- Job: carry the wheel axle of a small indoor robot in the side wall of its chassis. z counts outwards from the wall's outer face.
- Wall: 3 mm sheet, with a 38.4 mm hole and four M5 threads on a 54 mm circle.
- Axle: 12 mm, with two sealed 6001 bearings (12 x 28 x 8) at z = -7 to 1 and z = 22 to 30. The bearings are pressed on the axle against a collar between them, and the unit goes into the block from its inner end, before the block is put into the wall from outside.
- Inside, a belt pulley ends at z = -12. Outside, a 22 mm hub nose, turned down to 17.1 mm over its last 1 mm, meets the outer bearing's inner ring, and the hub's flange begins at z = 34. The wheel's rim is 120 mm inside and starts at z = 8.5.
- Loads: 300 N upright at z = 30, 175 N belt pull at z = -22, and 100 N sideways at the tyre, 97.5 mm from the axle.
- Ten are needed each year.

Both bearings should sit in one straight bore, so that they line up. I turn the block from 6061 bar and finish spigot, seating face and 28 H7 bore in one chucking.

The side load matters as much as the weight: 100 N x 97.5 mm over the 29 mm between bearing middles puts 336 N on each. A 38 mm body leaves 5 mm of wall round the bore, and 4.3 mm at the circlip groove.

The bore is open on the inside, where the axle unit enters. At z = 30 a lip with a 24 mm hole stops the outer bearing and lets the 22 mm nose through. A 1.3 mm groove for a circlip lies 0.2 mm behind the inner bearing, so the bearings aren't squeezed.

The body runs from z = -11 to 33, 1 mm short of pulley and hub flange. A 66 mm flange, 6 mm thick, seats on the wall with four 5.5 mm holes, and ends before the rim begins.

The model, in CadQuery:

```python
"""Bearing block."""

import cadquery as cq

CLEAR = {3: 3.4, 4: 4.5, 5: 5.5, 6: 6.6}  # ISO 273, medium
LEAD_IN = 0.5
TRAY_X = 135
BEARING_D = 28
BEARING_W = 8
BEARING_AT = (128, 157)
CIRCLIP_GROOVE = 29.4
CIRCLIP_SLOT = 1.3
END_PLAY = 0.2
BLOCK_FROM, BLOCK_TO, BLOCK_D, BLOCK_LIP_D = 124, 168, 38, 24
BLOCK_FLANGE_D = 66
BLOCK_FLANGE = 6
BLOCK_PCD = 54
HUB_FROM = BEARING_AT[1] + BEARING_W

# z = 0 is the face that seats on the wall; TRAY_X is the wall's outer face, counted like BEARING_AT, BLOCK_FROM and BLOCK_TO from the robot's middle
groove = (
    cq.Workplane("XY", origin=(0, 0, BEARING_AT[0] - END_PLAY - TRAY_X))
    .circle(CIRCLIP_GROOVE / 2)
    .extrude(-CIRCLIP_SLOT)
)

block = (
    cq.Workplane("XY", origin=(0, 0, BLOCK_FROM - TRAY_X))
    .circle(BLOCK_D / 2)
    .extrude(BLOCK_TO - BLOCK_FROM)
    .union(cq.Workplane("XY").circle(BLOCK_FLANGE_D / 2).extrude(BLOCK_FLANGE))
    .faces("<Z")
    .workplane()
    .hole(BEARING_D, HUB_FROM - BLOCK_FROM)
    .faces("<Z or >Z")
    .edges()
    .chamfer(LEAD_IN)
    .faces(">Z")
    .workplane()
    .hole(BLOCK_LIP_D)
    .cut(groove)
    .faces(">Z")
    .workplane(origin=(0, 0, 0))
    .polarArray(BLOCK_PCD / 2, 45, 360, 4)
    .hole(CLEAR[5])
)

result = block
```
